A robot's lift column passes through a cabinet roof. A box on its side comes down to the roof opening. Hands must not be crushed below it or reach into the cabinet.

Datum: the column's axis, at the top face of the roof's collar. x points toward the box.

- The column is 180 mm square.
- The collar's opening is 186 mm wide, and the collar ends at x = 298.
- The box spans x = 90 to 260 and y = ±65. Its underside comes down to z = -6, with nuts 2 mm below that.
- At work the lift's safety control keeps the box's underside at z = 106 or higher. It goes lower only to park, at no more than 10 mm/s while a button is held.
- ISO 13854 asks for 25 mm beside the box and 100 mm below it.
- An energy chain, 32 mm in x by 56 mm in y, hangs from the box at x = 240 and moves straight through. Its end bracket reaches 8 mm below the box, out to y = ±43.
- A 2 mm plate will close the end away from the column.
- Hoses and wires cross 150 mm below the datum.
- 120 a year, indoors.

The safe gaps set this part's depth and width. It is a U of 2 mm DC01 sheet, laser-cut and bent twice, which hangs in the collar with its upper edges flush.

Its outside is 186 mm wide to suit the opening. That leaves 91 - 65 = 26 mm beside the box. The floor's upper face is 119 mm below the datum, so 111 mm remains under the nuts at the lowest position, and 119 - 14 = 105 mm under the chain's bracket.

These gaps save a finger beside the box and a hand below it, but not a wrist that lies over the well's edge: the box would catch it in the 26 mm. Only the lift's control guards against that, with its height limit at work and its slow, held-button parking, so the well must not be used without it.

The U runs from x = 93 to 298. At the near end the column itself closes it, with a 3 mm running gap, so no wall is needed there. The far end stays open for the welded plate.

The only opening in the floor is 40 × 64 mm for the energy chain, which leaves 4 mm on every side. The sheet carries no working load, so 2 mm is enough to weld and handle.

CAD program (CadQuery, mm):

```python
"""Well. Hangs in the collar under the junction box, and shuts the roof but for the energy chain's own way; the column closes its open end. z is the height above the shop floor; the brief's datum, the collar's top face, is z = 1164."""

import cadquery as cq

COLUMN = 180
DRAG_X = 240
CAB_TOP = 1160
COLLAR_XS = (-102, 298)
COLLAR_T = 4
COLLAR_WAY = COLUMN + 6
WELL_Z, WELL_T, CHAIN_WAY = 1045, 2, (40, 64)  # the well leaves 25 for a finger round the junction box and 100 for a hand under it (ISO 13854)

w, top, low = COLLAR_WAY / 2, CAB_TOP + COLLAR_T, WELL_Z - WELL_T
length = COLLAR_XS[1] - w

inside = (
    cq.Workplane("XY", origin=(w, 0, WELL_Z))
    .box(length, 2 * (w - WELL_T), top - WELL_Z, centered=(False, True, False))
    .edges("|X and <Z")
    .fillet(WELL_T)
)
chain_way = (
    cq.Workplane("XY", origin=(DRAG_X, 0, low))
    .box(*CHAIN_WAY, WELL_T, centered=(True, True, False))
    .edges("|Z")
    .fillet(4)
)
well = (
    cq.Workplane("XY", origin=(w, 0, low))
    .box(length, 2 * w, top - low, centered=(False, True, False))
    .edges("|X and <Z")
    .fillet(2 * WELL_T)
    .cut(inside)
    .cut(chain_way)
)

result = well
```
